This cover closes a small servo from below and keeps its circuit board in place. Make 100,000 a year. Datum: centre of the case, with the case's lower rim at z 3, mm.
- The rim measures 40.5 × 20.2 outside and 38.1 × 17.8 inside, with a screw post in each corner.
- The servo passes through a 41 × 20.5 cut-out. Nothing may reach below z 0.
- Four 1.7 screws at x ±17.85, y ±7.7 clamp the case through this cover. Their heads, 3.2 across and 1.4 high, bear at z 1.8 and must not touch the surface below.
- The board is 17.4 wide with its underside at z 3.7. It must not drop. Solder tails under it reach z 2.5.
- A rubber flange at the +x end, 8.2 wide and 0.9 thick, hangs down to z 2.1 just inside the end wall.

The cover has to clamp, close and hold the board up, which one ABS injection moulding does without a slide. It is 3 mm deep to the seam, with a tray whose floor is 1.2 mm thick. That leaves 1.3 mm under the solder tails.

A lip enters the case with 0.1 mm a side and ends at z 3.7. Along both long sides it reaches 0.7 mm under the board's edges, so the board needs no screws of its own. At the +x end the lip is left out and a pocket 1 mm deep takes the rubber flange.

The screw heads sit in 3.5 mm counterbores, with 1.2 mm of plastic under them to carry the clamp. They end 0.4 mm above the base, so the servo stands flat. Between the square corners, the bottom edges are chamfered 1.2 mm.

The part in CadQuery (millimetres):

```python
"""Bottom cover."""

import math
import cadquery as cq

DRAFT = 0.5
CASE_L, CASE_W, CASE_R = 40.5, 20.2, 1  # at the lower seam
LOWER_SEAM = 3
SEAM_BREAK = 0.1
BASE_CHAMFER, PAD_D, PAD_Z = 1.2, 4.6, 0.9  # bottom edge, and the corner pads round the screws
WALL = 1.2
CORNER_R = 0.7
ROOT_R = 0.3
BASE_LIP = 0.8
LIP_LEAD = 0.2
BASE_PLAY = 0.1
SCREW_X = 17.85
SCREW_Y = 7.7
SCREW_SEAT = 1.8
SCREW_CLEAR_D = 2
SCREW_HEAD_D = 3.5
POST_D = 4.2
SEAT_Z = 20.5  # motor and potentiometer bear here
MOTOR_L = 16
BOARD_T = 0.8
BOARD_Z = SEAT_Z - MOTOR_L - BOARD_T
GROMMET_W = 6.4
GROMMET_FLANGE = 0.9
SCREWS = [(sx * SCREW_X, sy * SCREW_Y) for sx in (-1, 1) for sy in (-1, 1)]


def level(z):
    return cq.Workplane("XY", origin=(0, 0, z))


def posts(z, height, post_d):
    """The four corner posts, rounded about the screws and running out past the walls."""
    centres = [(x + math.copysign(post_d / 2, x), y + math.copysign(post_d / 2, y)) for x, y in SCREWS]
    return level(z).pushPoints(centres).rect(2 * post_d, 2 * post_d).extrude(height).edges("|Z").fillet(post_d / 2)


inside_l, inside_w = CASE_L - 2 * (WALL + BASE_PLAY), CASE_W - 2 * (WALL + BASE_PLAY)
lip_h = BOARD_Z - LOWER_SEAM

# the case's plan at the seam, its sides leaning in towards the bottom
outline = cq.Sketch().rect(CASE_L, CASE_W).vertices().fillet(CASE_R)
blank = level(LOWER_SEAM).workplane(invert=True).placeSketch(outline).extrude(LOWER_SEAM, taper=DRAFT)
cover = blank.faces(">Z").edges().chamfer(SEAM_BREAK)

for plane, half in (("XZ", CASE_L / 2), ("YZ", CASE_W / 2)):  # chamfered bottom edges
    cover = cover.intersect(
        cq.Workplane(plane)
        .polyline([
            (BASE_CHAMFER - half, 0),
            (half - BASE_CHAMFER, 0),
            (half + LOWER_SEAM - BASE_CHAMFER, LOWER_SEAM),
            (BASE_CHAMFER - LOWER_SEAM - half, LOWER_SEAM),
        ])
        .close()
        .extrude(CASE_L, both=True)
    )

# the corners are square, and end above the floor
pads = blank.intersect(posts(PAD_Z, BASE_CHAMFER + 0.3 - PAD_Z, PAD_D))
cover = cover.union(pads).cut(posts(0, PAD_Z, PAD_D))

# lip: it enters the case and carries the board
lip = (
    level(LOWER_SEAM)
    .rect(inside_l, inside_w)
    .extrude(lip_h)
    .cut(posts(LOWER_SEAM, lip_h, POST_D))
    .edges("|Z and (<X or >X or <Y or >Y)")
    .fillet(CORNER_R)
    .cut(level(LOWER_SEAM).center(SCREW_X, 0).rect(2 * WALL + 1, 2 * SCREW_Y).extrude(lip_h))
    .faces(">Z")
    .edges()
    .chamfer(LIP_LEAD)
)
cover = cover.union(lip)

# tray: drawn small, with arcs round the screws, then offset to round its corners
tray_x = inside_l / 2 - BASE_LIP - CORNER_R
tray_y = inside_w / 2 - BASE_LIP - CORNER_R
tray_r = PAD_D / 2 + BASE_LIP + CORNER_R
arc_x = SCREW_X - math.sqrt(tray_r**2 - (SCREW_Y - tray_y) ** 2)
arc_y = SCREW_Y - math.sqrt(tray_r**2 - (SCREW_X - tray_x) ** 2)
mid_x = SCREW_X - tray_r * math.sqrt(0.5)
mid_y = SCREW_Y - tray_r * math.sqrt(0.5)
tray = (
    level(WALL)
    .moveTo(-arc_x, -tray_y)
    .lineTo(arc_x, -tray_y)
    .threePointArc((mid_x, -mid_y), (tray_x, -arc_y))
    .lineTo(tray_x, arc_y)
    .threePointArc((mid_x, mid_y), (arc_x, tray_y))
    .lineTo(-arc_x, tray_y)
    .threePointArc((-mid_x, mid_y), (-tray_x, arc_y))
    .lineTo(-tray_x, -arc_y)
    .threePointArc((-mid_x, -mid_y), (-arc_x, -tray_y))
    .close()
    .offset2D(CORNER_R)
    .extrude(LOWER_SEAM - WALL)
    .faces("<Z")
    .edges()
    .fillet(ROOT_R)
)
cover = cover.cut(tray)

# inside of the lip
cover = cover.cut(level(LOWER_SEAM).center(BASE_LIP, 0).rect(inside_l, inside_w - 2 * BASE_LIP).extrude(lip_h))

# room for the grommet's flange
flange_l = 2 * BASE_LIP + WALL
cover = cover.cut(
    level(LOWER_SEAM)
    .center(CASE_L / 2 - WALL - flange_l / 2, 0)
    .rect(flange_l, GROMMET_W + 2 * GROMMET_FLANGE + 0.2)
    .extrude(-(GROMMET_FLANGE + 0.1))
)

# counterbored screw holes
cover = cover.cut(level(0).pushPoints(SCREWS).circle(SCREW_HEAD_D / 2).extrude(SCREW_SEAT))
cover = cover.cut(level(0).pushPoints(SCREWS).circle(SCREW_CLEAR_D / 2).extrude(LOWER_SEAM))

result = cover
```
